A sensor head stands on a small drone's deck, and this is its lower half: it carries a circuit board and a cap, together a few grams, and leads three 0.6 mm wires down into the body. From the centre of the deck's flat seat, x forward, the seat is 24.4 × 22.4 mm and 1.1 mm thick, with a 7.4 × 10.4 mm hole in the middle and holes for 1.4 × 5 mm screws from below at (7.2, −6.6) and (−7.2, 6.6). The cap's rim, 30 × 27.6 mm with a 1.1 mm wall, meets the base 11 mm up; the board, 24 × 21 × 1 mm, lies at that height and is clamped by the cap's bosses at (7.2, 6.6) and (−7.2, −6.6), which take the same screws from below, and the head is closed and tested before it goes on the drone.

Because the head is closed first, one diagonal pair of screws joins base and cap, and the other pair holds the finished head to the deck.

For the first pair, two hollow towers rise from the floor to the board. The screw heads sit deep inside them on 0.9 mm floors, so each screw passes 0.9 mm of tower and 1 mm of board and has 3.1 mm left in the cap's boss. The board is clamped there and needs no screws of its own. For the second pair, two 3 mm bosses stand on the floor and reach 4.5 mm above the seat.

The shell is an ABS moulding with 1.1 mm walls. It starts a little smaller than the seat, stays narrow for 3 mm and then flares out to the cap's rim. Since it only widens upward, core and cavity part at the rim. But each tower stands only 0.33 mm from the shell's corner at the floor and 0.58 mm where the flare begins, and core steel that thin would soon break. So both gaps are filled with plastic up to 4 mm above the seat; beside the filling and higher up the steel is over 1 mm thick. The plastic there is more than twice as thick as the wall, and may leave slight sink marks outside, just above the deck. A spigot of 7.2 × 10.2 mm enters the deck's hole and locates the head, with a 5 × 8 mm way for the wires inside.

The part in build123d (millimetres):

```python
"""Head base. The origin lies 48.5 below the centre of the deck's seat, which is at z = HEAD_Z."""

import math
from functools import cache
from build123d import *

WALL = 1.1
RIB = 0.9
DRAFT = 1
RIB_DRAFT = 0.5
SMALL_SCREW = dict(d=1.4, head=2.7, high=1.2, pilot=1.05, clear=1.6, boss=3, bore=3.1)
HEAD_Z = 48.5
HEAD_SEAM = 59.5
HEAD_BASE = [(HEAD_Z, 23.6, 21.6, 5), (51.5, 24, 22, 5), (55, 29.4, 26.8, 4), (HEAD_SEAM, 30, 27.6, 4)]
HEAD_BOARD_Z = HEAD_SEAM
HEAD_SCREW = (7.2, 6.6)
HEAD_HATCH = (5, 8)
CORNER_FILL = (1.7, 4)  # how far it runs past each tower's axis, and its top above the seat


def lean(height, angle=DRAFT):
    return abs(height) * math.tan(math.radians(angle))


def both_sides(half):
    """The corners of a left half, followed by their mirror images."""
    return [*half, *((x, -y, r) for x, y, r in reversed(half) if y)]


def oblong(length, width, radius):
    return both_sides([(length / 2, width / 2, radius), (-length / 2, width / 2, radius)])


def outline(corners, inset=0, z=0):
    """A closed wire round the corners (x, y, radius), which run anticlockwise, moved inward by inset."""
    points, arcs = [Vector(x, y, z) for x, y, _ in corners], []
    for k, (point, corner) in enumerate(zip(points, corners)):
        come, go = (point - points[k - 1]).normalized(), (points[(k + 1) % len(points)] - point).normalized()
        half = math.atan2(come.cross(go).Z, come.dot(go)) / 2
        inward, way = Vector(0, 0, 1).cross(come + go).normalized(), math.copysign(1, half)
        tip, radius = point + inward * (inset / math.cos(half)), max(corner[2] - way * inset, 0.2)
        reach = radius * math.tan(abs(half))
        arcs.append((tip - come * reach, tip + inward * (way * radius * (1 / math.cos(half) - 1)), tip + go * reach))
    return Wire([edge for arc, after in zip(arcs, arcs[1:] + arcs[:1]) for edge in (Edge.make_three_point_arc(*arc), Edge.make_line(arc[2], after[0]))])


def walled(corners, *levels):
    """A solid through that outline at each (z, inset)."""
    return Solid.make_loft([outline(corners, inset, z) for z, inset in levels], ruled=True)


def drafted(corners, root, tip, inset=0, draft=DRAFT):
    """A prism that narrows from z = root to z = tip."""
    return walled(corners, (root, inset), (tip, inset + lean(tip - root, draft)))


def within(levels, wall, closed):
    """The (z, inset) levels one wall further in. They run from an open end; the last is a floor or roof if closed."""
    points = [Vector(inset, z) for z, inset in levels]
    points += [points[-1] + Vector(100, 0)] * closed
    turn = math.copysign(90, levels[0][0] - levels[-1][0])
    normals = [(b - a).normalized().rotate(Axis.Z, turn) for a, b in zip(points, points[1:])]
    moved = [points[0] + Vector(wall / normals[0].X, 0)]
    moved += [p + (a + b) * (wall / (1 + a.dot(b))) for p, a, b in zip(points[1:], normals, normals[1:])]
    moved += [points[-1] + Vector(wall / normals[-1].X, 0)] * (not closed)
    return [(p.Y, p.X) for p in moved]


def post(d, root, tip, draft=RIB_DRAFT):
    """A round post or core, d across at z = tip and wider at z = root."""
    return Solid.make_cone(d / 2 + lean(tip - root, draft), d / 2, abs(tip - root), Plane((0, 0, root), x_dir=(1, 0, 0), z_dir=(0, 0, tip - root)))


def block(x0, x1, y0, y1, z0, z1):
    return Solid.make_box(x1 - x0, y1 - y0, z1 - z0, Plane((x0, y0, z0)))


def counterbore(screw, root, floor, wall=0):
    """The room for a screw's head and driver; with a wall, the tower round it."""
    return post(screw["bore"] + 2 * wall, root, floor + math.copysign(wall, floor - root))


def pillow(length, width, radius):
    """An oblong with slightly bowed ends."""
    return both_sides([(length / 2 + 0.2, 0, 40), (length / 2 - 0.8, width / 2, radius), (0.8 - length / 2, width / 2, radius), (-length / 2 - 0.2, 0, 40)])


def head_form(levels, wall=0):
    """levels run from the seam to the closed end."""
    moved = within([(z, -width / 2) for z, _, width, _ in levels], wall, closed=True)
    return Solid.make_loft([outline(pillow(length, width, radius), inset + width / 2, z) for (_, length, width, radius), (z, inset) in zip(levels, moved)], ruled=True)


def head_screws(hand):
    """One diagonal closes the head (1), the other holds it on the shell (-1)."""
    return [(way * HEAD_SCREW[0], way * hand * HEAD_SCREW[1]) for way in (1, -1)]


def head_bores(wall=0):
    return [Pos(x, y) * counterbore(SMALL_SCREW, HEAD_Z - 1, HEAD_BOARD_Z - RIB, wall) for x, y in head_screws(1)]


def head_corners():
    """They fill the gaps between the towers and the shell's corners, where core steel would be too thin."""
    past, top = CORNER_FILL
    x, y = (at + 6 - past for at in HEAD_SCREW)
    return [Rot(0, 0, turn) * Pos(x, y) * drafted(oblong(12, 12, 1), HEAD_Z + 0.5, HEAD_Z + top) & head_form(HEAD_BASE[::-1], WALL / 2) for turn in (0, 180)]


@cache
def make_head_base():
    screw = SMALL_SCREW
    with BuildPart() as base:
        add(head_form(HEAD_BASE[::-1]))
        add(head_form(HEAD_BASE[::-1], WALL), mode=Mode.SUBTRACT)
        add([tower & block(-20, 20, -20, 20, HEAD_Z + 0.5, HEAD_SEAM) for tower in head_bores(RIB)])  # towers
        add(head_corners())
        with Locations(head_screws(-1)):
            add(post(screw["boss"], HEAD_Z + 0.5, HEAD_Z + 4.5))
            add(post(screw["pilot"], HEAD_Z + 4.5, HEAD_Z), mode=Mode.SUBTRACT)
        add(drafted(oblong(*HEAD_HATCH, 1), HEAD_Z, HEAD_Z - WALL, -WALL))
        add(walled(oblong(*HEAD_HATCH, 1), (HEAD_Z - WALL, 0), (HEAD_Z + WALL, -0.05)), mode=Mode.SUBTRACT)
        add(head_bores(), mode=Mode.SUBTRACT)
        with Locations(head_screws(1)):
            add(post(screw["clear"], HEAD_SEAM, HEAD_SEAM - 2), mode=Mode.SUBTRACT)
    return base.part


result = make_head_base()
```
